The lower body of a passive prosthetic knee joins a shin tube, in a sleeve 32 mm across and 23 mm long, to two cross axes; with x rearward and z up from the middle of the sleeve's lower end, these are at (−7.5, 96.5), on two needle bearings 14 mm across and 12 mm long, and at (5.5, 60), on a fixed 10 mm axle with a washer, 11 mm across and 2.2 mm thick, screwed to each end. Two links, 43 mm wide over their thrust rings, turn between its sides, an outer link's eye of 10 mm radius circles the upper axis at 21.6 mm, and the lower link's toe, underside at z = 52, stands on a rubber block 28 mm wide and, with its shim, 17 mm high, that is changed from the front. A cover snaps on over the block, with two pins at z = 47, 18 mm to each side, and a hook under an edge at z = 77. At a hard heel strike the lower link's cheeks stop against the front wall between z = 72 and 78. An optional extension assist needs a seat 26 mm across above the sleeve, and a 5 mm hole for its cable. A force of 2263 N, 72 mm ahead of the tube and 35 mm to the side, presses the upper axis down with 15 kN and pulls the lower one up with 13 kN, in rain and sweat, on 1,500 knees a year.

Light weight, long bores in line and 1,500 a year point to 7075-T6 billet, turned below, then milled, and black anodised against sweat.

- The neck round the receiver is 4.3 mm thick: 2263 N × 80 mm / 4030 mm³ = 45 MPa, or about 50 beside the slit. A 3 mm slit and one M6 screw close it on the sleeve.
- The sides stand 43.2 mm apart, 0.2 mm more than the links. The room between them is open behind and above, so the links go in as one group.
- The ears are 12.4 mm thick, to hold the 12 mm bearings. Their 10.8 mm radius leaves 3.8 mm of metal round each bearing and 0.8 mm to the circling eye.
- At the lower axis the sides are 9.4 mm thick, or 7.2 mm in the recesses round the axle's ends. The hole is 10 mm on the left and 9.5 mm on the right, so a stepped axle finds its place.
- The front wall is 6 mm thick, with a 28 mm window for the rubber block. An 8 mm bridge above it ties the sides together.

The model, in CadQuery:

```python
"""Chassis."""

import math
import cadquery as cq

E = (-7.5, 96.5)  # the upper axis (x, z)
F = (5.5, 60)  # the lower axis
MAIN_D, MAIN_CUP = 10, 14  # the lower axle, and the needle bearings at E: 10 x 14 x 12, about 14 kN static each
PRESS = 0.03  # the cups' seats are reamed this much under size (IT6); an axle's land is ground this much over, and its raceways (h5) pass the hole freely
LEAD_IN, HEAD_PLAY = 0.3, 0.2
WASHER_T = 0.5
END_PLAY = 0.1
HALF = 21  # half the width of the two links, without their thrust rings
OUTER = HALF + WASHER_T + END_PLAY  # inner faces of the sides
WIDE = 34  # half the width over the ears
SIDES = (-1, 1)  # left and right
RECEIVER_D = 32
RECEIVER_DEPTH = 23
COLLAR_R, NECK_R, NECK_Z, BLANK_R = 20.5, 20.3, 22.5, 40
NECK_FOOT, NECK_HEAD, NECK_LOW_R, NECK_HIGH_R, CONE_TO = 18.8, 24.5, 7, 7, (BLANK_R, 56.5)
LUG_R, LUG_FOOT, LUG_LOW, LUG_HIGH, LUG_ANGLE = 30.5, 20, 5.9, 11, 12
CLAMP_AT = (23, 8.6)
CLAMP_SEAT = -11.8
CLAMP_HEAD_ROOM = 10.5
CLAMP_CLEAR = 6.6
CLAMP_THREAD = 6
SLIT_W, SLIT_TOP, SLIT_FLOOR, RECEIVER_CHAMFER = 3, 33, 12, 0.5
CUP_SEAT_D, CUP_SEAT_TOP, CABLE_HOLE_D = 26, 30.5, 5  # for the optional extension assist
FRONT, REAR, SIDE, PAD, EAR_R = -22, 21, 28.5, 31, 10.8
FRONT_KNEE, FRONT_KNEE_R, FRONT_EDGE_R, PAD_EDGE_R, EAR_EDGE_R, COVE_R = 94, 20, 2.5, 0.8, 1, 1.5
REAR_EDGE, REAR_CORNER_R, LOW_EDGE = ((3, 97), (9.6, 73), (REAR, 51)), 10, 36
PAD_EDGE = ((-18, 96), (-9.3, 64), (8, 37))
WALL_BACK, FLOOR, FLOOR_R = -16, 42, 6.5
NOTCH_Z, NOTCH_R = 85, 3
POCKET_HALF, POCKET_Z, POCKET_BACK, POCKET_R, WINDOW_TO = 14, 35, -5, 3, 77
END_WASHER_D = 11
END_WASHER_T = 2.2
BOTTOM_HALF, BOTTOM_SEATS = PAD - END_WASHER_T, ((-1, MAIN_D), (1, 9.5))  # the bottom axle goes in from the left, until its shoulder meets the right wall
COVER_PINS = (18, 47)
COVER_HOLE_D = 3
COVER_HOLE_DROP = 0.8


def tangent(p, r, q, s, side):
    """The ends of the line that touches two circles on one side."""
    a = math.atan2(q[1] - p[1], q[0] - p[0]) + side * math.acos((r - s) / math.dist(p, q))
    return (p[0] + r * math.cos(a), p[1] + r * math.sin(a)), (q[0] + s * math.cos(a), q[1] + s * math.sin(a))


def circle_through(points):
    """The centre and radius of the circle through three points."""
    arc = cq.Edge.makeThreePointArc(*[cq.Vector(*p) for p in points])
    centre = arc.arcCenter()
    return (centre.x, centre.y), arc.radius()


def corner(p):
    return cq.selectors.NearestToPointSelector((*p, 0))


def turned(points):
    """A solid of revolution about z, from (diameter, z) points."""
    profile = cq.Workplane("XZ").polyline([(d / 2, z) for d, z in points]).close()
    return profile.revolve(360, (0, 0, 0), (0, 1, 0)).val()


def stepped(*steps, mouth=0.0):
    """A hole down from z = 0 in steps of (diameter, depth), with a chamfer at its mouth and a flat floor."""
    first = steps[0][0]
    points, depth = [(0, 0), (first + 2 * mouth, 0)], mouth
    for d, deep in steps:
        points += [(d, -depth), (d, -deep)]
        depth = deep
    return turned([*dict.fromkeys(points), (0, -depth)])


def seat(d, half):
    """A reamed hole along z, with a lead-in at both ends."""
    big = d + 2 * LEAD_IN
    return turned([(0, -half), (big, -half), (d, LEAD_IN - half), (d, half - LEAD_IN), (big, half), (0, half)])


def across(x, y, z, side):
    """A place whose z axis points out to the right (side 1) or the left (-1)."""
    return cq.Location((x, y, z), (1, 0, 0), -90 * side)


def slab(sketch, half):
    """A side view (x, z), extruded from y = -half to half."""
    return cq.Workplane("XZ", origin=(0, half, 0)).placeSketch(sketch).extrude(2 * half)


def chassis_turned_outline():
    """(r, z) of the turned blank: clamp lug, neck and cone."""
    top = E[1] + EAR_R + 1
    return (
        cq.Sketch()
        .polygon([(0, 0), (LUG_FOOT, 0), (LUG_R, LUG_LOW), (LUG_R, LUG_HIGH), (NECK_R, NECK_FOOT), (NECK_R, NECK_HEAD), CONE_TO, (BLANK_R, top), (0, top), (0, 0)])
        .vertices(corner((NECK_R, NECK_FOOT)))
        .fillet(NECK_LOW_R)
        .reset()
        .vertices(corner((NECK_R, NECK_HEAD)))
        .fillet(NECK_HIGH_R)
        .reset()
    )


def collar():
    """The collar: round in front, drawn out to the clamp lug behind."""
    a = math.radians(LUG_ANGLE)
    x, y = COLLAR_R * math.sin(a), COLLAR_R * math.cos(a)
    tip = (LUG_R + 1, y - (LUG_R + 1 - x) * math.tan(a))
    return (
        cq.Workplane("XY")
        .moveTo(x, y)
        .threePointArc((-COLLAR_R, 0), (x, -y))
        .lineTo(tip[0], -tip[1])
        .lineTo(*tip)
        .close()
        .extrude(NECK_Z)
    )


def chassis_outline():
    knee = (FRONT, FRONT_KNEE)
    ear_front = tangent(E, EAR_R, knee, 0, -1)[0]
    # where the rear edge runs into the round of the ear
    centre, radius = circle_through(REAR_EDGE)
    d = math.dist(E, centre)
    a = math.atan2(centre[1] - E[1], centre[0] - E[0]) - math.acos((d**2 + EAR_R**2 - radius**2) / (2 * d * EAR_R))
    ear_rear = (E[0] + EAR_R * math.cos(a), E[1] + EAR_R * math.sin(a))
    outline = (
        cq.Workplane("XY")
        .moveTo(*ear_front)
        .lineTo(*knee)
        .lineTo(FRONT, NECK_Z)
        .lineTo(REAR, NECK_Z)
        .lineTo(*REAR_EDGE[2])
        .threePointArc(REAR_EDGE[1], ear_rear)
        .threePointArc((E[0], E[1] + EAR_R), ear_front)
        .close()
    )
    return (
        cq.Sketch()
        .face(outline.val())
        .vertices(corner(knee))
        .fillet(FRONT_KNEE_R)
        .reset()
        .vertices(corner(REAR_EDGE[2]))
        .fillet(REAR_CORNER_R)
        .reset()
        .vertices(corner(ear_rear))
        .fillet(REAR_CORNER_R)
        .reset()
    )


def pad_outline():
    """The raised band on each side that carries E and F."""
    band = (
        cq.Workplane("XY")
        .moveTo(*PAD_EDGE[0])
        .threePointArc(PAD_EDGE[1], PAD_EDGE[2])
        .lineTo(BLANK_R, NECK_Z)
        .lineTo(BLANK_R, 120)
        .lineTo(E[0], 120)
        .lineTo(*E)
        .close()
    )
    return chassis_outline().face(band.val(), mode="i")


def flat_of(outline, edge_r):
    """What stays flat of a face whose edge is rounded, as a slab over the full width."""
    return (
        slab(outline, WIDE)
        .faces(">Y")
        .wires()
        .toPending()
        .offset2D(-edge_r - 0.1)
        .extrude(2 * WIDE, combine=False)
    )


def coves(centre, radius, level, flat):
    """On both sides, the blend at the foot of a round step that stands on a flat."""
    mid = COVE_R * (1 - math.sqrt(0.5))
    cove = (
        cq.Workplane("XZ")
        .moveTo(radius - 0.2, -0.2)
        .lineTo(radius + COVE_R, -0.2)
        .lineTo(radius + COVE_R, 0)
        .threePointArc((radius + mid, mid), (radius, COVE_R))
        .lineTo(radius - 0.2, COVE_R)
        .close()
        .revolve(360, (0, 0, 0), (0, 1, 0))
        .val()
    )
    left, right = [cove.moved(across(centre[0], side * level, centre[1], side)) for side in SIDES]
    return cq.Workplane(obj=left).union(right).intersect(flat)


def chassis_skin():
    core = (
        slab(chassis_outline(), SIDE)
        .faces("<Y or >Y")
        .edges()
        .filter(lambda e: e.Center().z > NECK_Z + 1)
        .fillet(FRONT_EDGE_R)
    )
    pad = (
        slab(pad_outline(), PAD)
        .faces("<Y or >Y")
        .edges()
        .filter(lambda e: LOW_EDGE < e.Center().z < E[1] - 3)
        .fillet(PAD_EDGE_R)
    )
    ears = (
        cq.Workplane("XZ", origin=(E[0], WIDE, E[1]))
        .circle(EAR_R)
        .extrude(2 * WIDE)
        .faces("<Y or >Y")
        .edges()
        .fillet(EAR_EDGE_R)
    )
    blank = cq.Workplane("XZ").placeSketch(chassis_turned_outline()).revolve(360, (0, 0, 0), (0, 1, 0))
    flank_centre, flank_r = circle_through(PAD_EDGE)
    return (
        core.union(pad)
        .union(ears)
        .union(coves(flank_centre, flank_r, SIDE, flat_of(chassis_outline(), FRONT_EDGE_R)))
        .union(coves(E, EAR_R, PAD, flat_of(pad_outline(), PAD_EDGE_R)))
        .union(collar())
        .intersect(blank)
    )


def opening(x0, x1, width, z, height):
    """A block from x0 to x1 that stands on z, centred on y = 0."""
    return cq.Workplane("XY", origin=(x0, 0, z)).box(x1 - x0, width, height, centered=(False, True, False))


chassis = chassis_skin()

# room for the links, open to the rear and the top
room = opening(WALL_BACK, BLANK_R, 2 * OUTER, FLOOR, 80).edges("|X and <Z").fillet(FLOOR_R)
notch = opening(FRONT - 1, WALL_BACK + 1, 2 * OUTER, NOTCH_Z, 40).edges("|X and <Z").fillet(NOTCH_R)
chassis = chassis.cut(room).cut(notch)

# window, bumper pocket and the holes for the cover's pins
window = opening(FRONT - 1, POCKET_BACK, 2 * POCKET_HALF, POCKET_Z, WINDOW_TO - POCKET_Z).edges("|X").fillet(POCKET_R)
pin_slots = (
    cq.Workplane("YZ", origin=(FRONT, 0, 0))
    .pushPoints([(side * COVER_PINS[0], COVER_PINS[1] - COVER_HOLE_DROP / 2) for side in SIDES])
    .slot2D(COVER_HOLE_DROP + COVER_HOLE_D, COVER_HOLE_D, 90)
    .extrude(WALL_BACK - FRONT + 1)
)
chassis = chassis.cut(window).cut(pin_slots)

# pivots
chassis = chassis.cut(seat(MAIN_CUP - PRESS, WIDE).moved(across(E[0], 0, E[1], 1)))
for side, d in BOTTOM_SEATS:
    axle_hole = stepped((d, BOTTOM_HALF), mouth=LEAD_IN)
    washer_seat = stepped((END_WASHER_D + HEAD_PLAY, END_WASHER_T))
    chassis = chassis.cut(axle_hole.moved(across(F[0], side * BOTTOM_HALF, F[1], side)))
    chassis = chassis.cut(washer_seat.moved(across(F[0], side * PAD, F[1], side)))

# tube receiver and its clamp
receiver = stepped((RECEIVER_D, RECEIVER_DEPTH), (CUP_SEAT_D, CUP_SEAT_TOP), (CABLE_HOLE_D, FLOOR + 1), mouth=RECEIVER_CHAMFER)
slit = cq.Workplane("YZ", origin=(SLIT_FLOOR, 0, 0)).slot2D(2 * SLIT_TOP, SLIT_W, 90).extrude(LUG_R)
clamp_hole = stepped((CLAMP_HEAD_ROOM, COLLAR_R + CLAMP_SEAT), (CLAMP_CLEAR, COLLAR_R), (CLAMP_THREAD, 2 * COLLAR_R))
chassis = (
    chassis.cut(receiver.moved(cq.Location((0, 0, 0), (1, 0, 0), 180)))
    .cut(slit)
    .cut(clamp_hole.moved(across(CLAMP_AT[0], -COLLAR_R, CLAMP_AT[1], -1)))
)

result = chassis
```
